A robot carries a gripper beside its grinding spindle. This part joins the gripper to the spindle's mounting plate.

- Datum: the gripper's centre, in its seating face.
- The gripper has M8 threads, 16 mm deep, at ±25 mm toward the mounting plate and ±45 mm along the spindle. Two 6 mm dowels stand on its centreline at ±45 mm along the spindle.
- The mounting plate's face is 89 mm from the datum, square to the seating face. Its M6 screws, at 0 and ±60 mm along the spindle, reach 15 mm past that face, 7.5 mm behind the seating face. 6 mm dowels fit at ±42 mm on the same line, one in a round hole and the other in a slot.
- Beside the gripper, the spindle's round body begins 33 mm behind the seating face.
- Load: 17 kg held 174 mm in front of the seat, doubled in fast moves.
- Wet quartz dust. 200 a year.

Two faces must be square and doweled, so I mill the plate from 6061-T6 and keep it flat: 131 × 172 × 15 mm. It leaves 18 mm to the spindle.

The edge joint sets the thickness. Its screws lie 7.5 mm from either face, and a 15 mm edge leaves 4.5 mm beside each M6 thread. The load gives 2 × 17 × 9.81 × 0.18 = 60 N m. Over a 7.5 mm lever that is 8 kN, or 2.7 kN on each of three screws. Bending in the plate is only 60,000 / 6,450 = 9 MPa.

The gripper's screws enter from the spindle side, with heads sunk 8.5 mm. This leaves 6.5 mm under them, so an M8 × 20 gets 13.5 mm of thread.

One gripper dowel has a round hole and the other a slot pointing at it, which takes up the error in their distance. The two far corners are cut off at 45°.

The model, in build123d:

```python
"""Side plate. The origin lies in the face toward the spindle, 15 mm behind the gripper's centre in its seating face.
x runs toward the mounting plate, y along the spindle and z toward the gripper."""

import math
from typing import NamedTuple
from build123d import *

X, Y, Z, ORIGIN = Vector(1, 0, 0), Vector(0, 1, 0), Vector(0, 0, 1), Vector(0, 0, 0)
CUT = Mode.SUBTRACT
PITCH = {3: 0.5, 4: 0.7, 5: 0.8, 6: 1, 8: 1.25, 10: 1.5, 12: 1.75, 16: 2, 20: 2.5}
CLEARANCE = {3: 3.4, 4: 4.5, 5: 5.5, 6: 6.6, 8: 9, 10: 11, 12: 13.5, 16: 17.5, 20: 22}
LEAD_IN = 0.5
DOWEL_SLOT, DOWEL_SLOT_PLAY = 2, 0.02  # a dowel's slot is so much longer and wider than the dowel


def plane(at, way, across=None):
    """A plane through at that looks along way; its x is X, or Y if it looks along X."""
    return Plane(origin=Vector(at), z_dir=way, x_dir=across or (Y if abs(way.X) > 0.9 else X))


def grid_of(xs, ys):
    return [(x, y) for x in xs for y in ys]


class Seat(NamedTuple):
    """A machined round face or bore: its floor lies on the plane, and it is open over rise."""
    on: Plane
    d: float
    rise: float
    mouth: float = 0  # a fit: the height of its chamfered mouth
    boss: float = 0  # diameter of a spigot that is left standing
    length: float = 0  # a slot: between its centres, along the plane's x


class Pad(NamedTuple):
    """A machined flat on the plane, between two corners."""
    on: Plane
    low: tuple
    high: tuple
    rise: float


class Groove(NamedTuple):
    """The groove of a thin O-ring in a joint face; path is its middle line on the plane."""
    on: Plane
    path: Wire


class Holes(NamedTuple):
    """Holes that enter at the plane. kind: "tap" (size is the thread), "clear" (for that thread), "ream" or "drill"."""
    on: Plane
    spots: list
    kind: str
    size: float
    depth: float
    through: bool = False
    sunk: float = 0  # depth of the counterbore
    washer: bool = False  # the counterbore takes a washer
    fine: float = 0  # the pitch of a fine thread

    def pitch(self):
        return self.fine or PITCH[self.size]

    def places(self, lift=0):
        return [self.on.location * Pos(x, y, lift - self.sunk) for x, y in self.spots]

    def threads(self):
        return [thread(False, self.size, p.position, p.position - self.on.z_dir * self.depth, self.fine) for p in self.places()]


def thread(male, d, start, end, fine=0):
    return {"male": male, "d": d, "pitch": fine or PITCH[d], "from": list(Vector(start)), "to": list(Vector(end))}


def dowel_seats(on, spots, d, depth):
    """A reamed hole for the first of two dowels, and for the second a slot that points at it and takes up the error in their distance"""
    hole, slot = (on.from_local_coords(spot) for spot in spots)
    return [Holes(on, spots[:1], "ream", d, depth), Seat(Plane(slot, slot - hole, on.z_dir).offset(-depth), d + DOWEL_SLOT_PLAY, depth, length=DOWEL_SLOT)]


SPINDLE_OFFSET = 168
THIN_DEPTH = 1.2
THIN_WIDTH = 2
SPACER_LENGTH = 59
BACK_PLATE = 20
SIDE_PLATE = 15
BRACKET_HALF = 86
GRIPPER_SEAT = 106
SPINDLE_FOOT = SPINDLE_OFFSET - SPACER_LENGTH - BACK_PLATE
CORNER_SPOTS = [(GRIPPER_SEAT - SIDE_PLATE / 2, z) for z in (-60, 0, 60)]
GRIPPER_SPOTS, GRIPPER_DOWEL_SPOTS = grid_of((-25, 25), (-45, 45)), [(0, -45), (0, 45)]
CORNER_DOWEL_SPOTS = [(CORNER_SPOTS[0][0], z) for z in (-42, 42)]
SIDE_OUTLINE = [(SPINDLE_FOOT, -BRACKET_HALF), (SPINDLE_FOOT, BRACKET_HALF), (-22, BRACKET_HALF), (-42, 66), (-42, -66), (-22, -BRACKET_HALF)]
SIDE_GRIPPER_HOLES = Holes(plane(ORIGIN, -Z), GRIPPER_SPOTS, "clear", 8, SIDE_PLATE, True, 8.5)
SIDE_EDGE_HOLES = Holes(plane((SPINDLE_FOOT, 0, SIDE_PLATE / 2), X), [(z, 0) for _, z in CORNER_SPOTS], "tap", 6, 18)
SIDE_EDGE_DOWELS = Holes(SIDE_EDGE_HOLES.on, [(z, 0) for _, z in CORNER_DOWEL_SPOTS], "ream", 6, 10)
SIDE_GRIPPER_DOWELS = dowel_seats(plane(Z * SIDE_PLATE, Z), GRIPPER_DOWEL_SPOTS, 6, 10)


def outline(points):
    """A sketch through corners (x, y) or (x, y, radius)."""
    if sum(a[0] * b[1] - a[1] * b[0] for a, b in zip(points, points[1:] + points[:1])) < 0:
        points = points[::-1]
    corners, ends, edges = [Vector(p[0], p[1]) for p in points], [], []
    for k, (p, point) in enumerate(zip(corners, points)):
        back, on = (corners[k - 1] - p).normalized(), (corners[(k + 1) % len(points)] - p).normalized()
        radius, half = sum(point[2:]), math.radians(back.get_angle(on)) / 2
        ends.append((p + back * (radius / math.tan(half)), p + on * (radius / math.tan(half))))
        if radius:
            edges.append(Edge.make_three_point_arc(ends[-1][0], p + (back + on).normalized() * (radius / math.sin(half) - radius), ends[-1][1]))
    edges += [Edge.make_line(a[1], b[0]) for a, b in zip(ends, ends[1:] + ends[:1]) if (a[1] - b[0]).length > 1e-6]
    face = Face(Wire(edges))
    return Sketch([face if face.normal_at().Z > 0 else -face])


def oblong(x0, x1, y0, y1, *radius):
    return [(x0, y0, *radius), (x1, y0, *radius), (x1, y1, *radius), (x0, y1, *radius)]


def slab(on, shape, low, high, edge=0, taper=0, mode=Mode.ADD):
    """Extrudes a sketch or a list of corners between two heights over a plane; edge rounds the rim at high."""
    with BuildPart(mode=Mode.PRIVATE) as part:
        extrude(on.offset(low) * (outline(shape) if isinstance(shape, list) else shape), amount=high - low, taper=taper)
        if edge:
            fillet(part.faces().sort_by(Axis(on.origin, on.z_dir * (high - low)))[-1].edges(), edge)
    add(part.part, mode=mode)


def turned(profile, on=Plane.XY, mode=Mode.ADD):
    """Revolves corners (radius, height) or (radius, height, fillet) about the plane's normal."""
    revolve(Plane(on.origin, on.x_dir, -on.y_dir) * outline(profile), Axis(on.origin, on.z_dir), mode=mode)


def cutters(f):
    """What a seat, pad, groove or set of holes takes away."""
    with BuildPart(mode=Mode.PRIVATE) as cutter:
        if isinstance(f, Pad):
            slab(Plane.XY, oblong(f.low[0], f.high[0], f.low[1], f.high[1], 10), 0, f.rise)
        elif isinstance(f, Groove):
            inner, outer = sorted((f.path.offset_2d(side * THIN_WIDTH / 2) for side in (-1, 1)), key=lambda wire: wire.length)
            extrude(Face(outer, [inner]), amount=THIN_DEPTH, both=True)
        elif isinstance(f, Seat) and f.length:
            with BuildSketch():
                SlotCenterToCenter(f.length, f.d)
            extrude(amount=f.rise)
        elif isinstance(f, Seat):
            r = f.d / 2
            turned(oblong(f.boss / 2, r, 0, f.rise))
            if f.mouth:
                turned([(0, f.mouth - LEAD_IN - 1), (r - 1, f.mouth - LEAD_IN - 1), (r + LEAD_IN, f.mouth), (0, f.mouth)])
        else:
            d, floor = CLEARANCE[f.size] if f.kind == "clear" else f.size, -f.depth - f.through
            profile = [(0, 0.5), (d / 2, 0.5), (d / 2, floor), (0, floor)]
            if f.sunk:
                r = counterbore(f) / 2
                profile[1:2] = [(r, 0.5), (r, -f.sunk), (d / 2, -f.sunk)]
            if f.kind != "clear" and not f.through:
                r, floor = pilot_drill(f) / 2, -pilot_depth(f)
                profile[-2:] = [*([(d / 2, -f.depth), (r, -f.depth), (r, floor)] if f.kind == "tap" else [(d / 2, floor)]), (0, floor - (0.6 if f.kind == "drill" else 0.36) * r)]
            turned(profile)
    return [cutter.part.moved(place) for place in (f.places(f.sunk) if isinstance(f, Holes) else [f.on.location])]


def machine(*features):
    """Cuts these features into the part that is being built."""
    if features:
        add([cutter for f in features for cutter in cutters(f)], mode=CUT)


def counterbore(holes):
    return ({8: 17, 10: 21, 12: 25} if holes.washer else {5: 10, 6: 11, 8: 15, 12: 20, 20: 26})[holes.size]


def pilot_drill(holes):
    return round(holes.size, 1) - (holes.pitch() if holes.kind == "tap" else 0.15)


def pilot_depth(holes):
    return holes.depth + (2 * holes.pitch() if holes.kind == "tap" else 1)


def make_plate(corners, thickness, *features):
    with BuildPart() as part:
        slab(Plane.XY, corners, 0, thickness)
        machine(*features)
    return part.part


result = make_plate(SIDE_OUTLINE, SIDE_PLATE, SIDE_GRIPPER_HOLES, *SIDE_GRIPPER_DOWELS, SIDE_EDGE_HOLES, SIDE_EDGE_DOWELS)
```
